- Covers the plastic dock of a glove's motor unit and joins it to the glove.
- Dock: 22 mm square, corner radius 2.5 mm, 74 mm long. Datum: its wrist end.
- Two opposite side faces have nail slots, 11 mm across by 5 mm along, centred at 6.5 mm. They must stay usable.
- The face toward the hand has a pocket for two tendon sheaths, 7.1 mm along by 3.6 mm across. It is centred at 66 mm, 4 mm to one side of the face's middle.
- A 21.8 mm square metal plate closes the dock's far end.
- The face toward the hand joins the glove, which is 1.5 mm leather.
- Pulling the motor out loads the joint with about 38 N along the dock.
- The unit may not exceed 30 mm across.
- 200 a year.

The glove's leather is best joined by sewing, but the dock is hard, so a leather skin glued round it makes the link. At 1.5 mm thick it brings the unit to 25 mm square. It is laser-cut flat with all its openings, folded round four corners of 2.5 mm radius and sewn shut.

The length is 76 mm, 1 mm past the dock at each end, so the edge of the metal plate sits inside the leather.

The seam lies on the face toward the hand, out of sight, but 2 mm off its middle on the side away from the sheaths. That leaves 3.9 mm of leather between the seam and the sheath port. A central seam would leave only 1.9 mm.

The port is 7.5 x 4 mm, about 0.2 mm larger than the pocket all round. The two nail slots repeat those of the dock.

CAD program (OpenSCAD, mm):

```openscad
// Motor wrap, folded. Y runs along the dock from the wrap's mid-length, with the dock's wrist end at Y = -37; the face toward the hand has its outside at Z = 0 and its middle at X = 1.9.
// WINDOW_AT and PORT_AT count from the wrap's own wrist end, 1 mm before the dock's.

$fn = 96;
eps = 0.01;

LEATHER = 1.5;
SEAM_GAP = 0.2;
TENDON_D = 0.5;
CASE_W = 22;
CASE_R = 2.5;
CASE_L = 76;
WINDOW_L = 11;
WINDOW_W = 5;
WINDOW_AT = 7.5;
MOTOR_FACE = 51;
COUPLING_AT = MOTOR_FACE + 1.3;
COUPLING_HUB = [5.6, 2];
COUPLING_DISC = 2.2;
DOG_CLEAR = 0.4;
JOURNAL_L = 7.3;
CORE_D = 7.5;
GROOVE_W = 2;
MID_FLANGE = 1.5;
COUPLING_ROOT = COUPLING_HUB[1] + COUPLING_DISC;
SPOOL_AT = COUPLING_AT + COUPLING_ROOT + DOG_CLEAR;
GROOVES = [JOURNAL_L + GROOVE_W / 2, JOURNAL_L + MID_FLANGE + 1.5 * GROOVE_W];  // middle, index
TENDON_R = (CORE_D + TENDON_D) / 2;
WRAP_FLAT = CASE_W - 2 * CASE_R;
WRAP_SEAM = 2;
WRAP_PORT = [7.5, 4];
PORT_ACROSS = TENDON_R + WRAP_SEAM - SEAM_GAP / 2;
PORT_AT = SPOOL_AT + (GROOVES[0] + GROOVES[1]) / 2;

// The side view of the folded strip, open at the seam.
module folded() {
    difference() {
        translate([WRAP_SEAM - SEAM_GAP / 2, CASE_W / 2 + LEATHER])
            difference() {
                offset(r = CASE_R + LEATHER) square(WRAP_FLAT, center = true);
                offset(r = CASE_R) square(WRAP_FLAT, center = true);
            }
        translate([-SEAM_GAP, -eps])
            square([SEAM_GAP, LEATHER + 2 * eps]);
    }
}

// A slot with round ends, its overall length along Y.
module slot(length, width) {
    hull()
        for (side = [-1, 1])
            translate([0, side * (length - width) / 2])
                circle(d = width);
}

difference() {
    rotate([90, 0, 0])
        linear_extrude(height = CASE_L, center = true)
            folded();

    translate([0, WINDOW_AT - CASE_L / 2, CASE_W / 2 + LEATHER])
        rotate([90, 0, 90])
            linear_extrude(height = 2 * CASE_W, center = true)
                slot(WINDOW_L, WINDOW_W);

    // for the tendon sheaths
    translate([PORT_ACROSS, PORT_AT - CASE_L / 2, -eps])
        linear_extrude(height = LEATHER + 2 * eps)
            slot(WRAP_PORT[0], WRAP_PORT[1]);
}
```
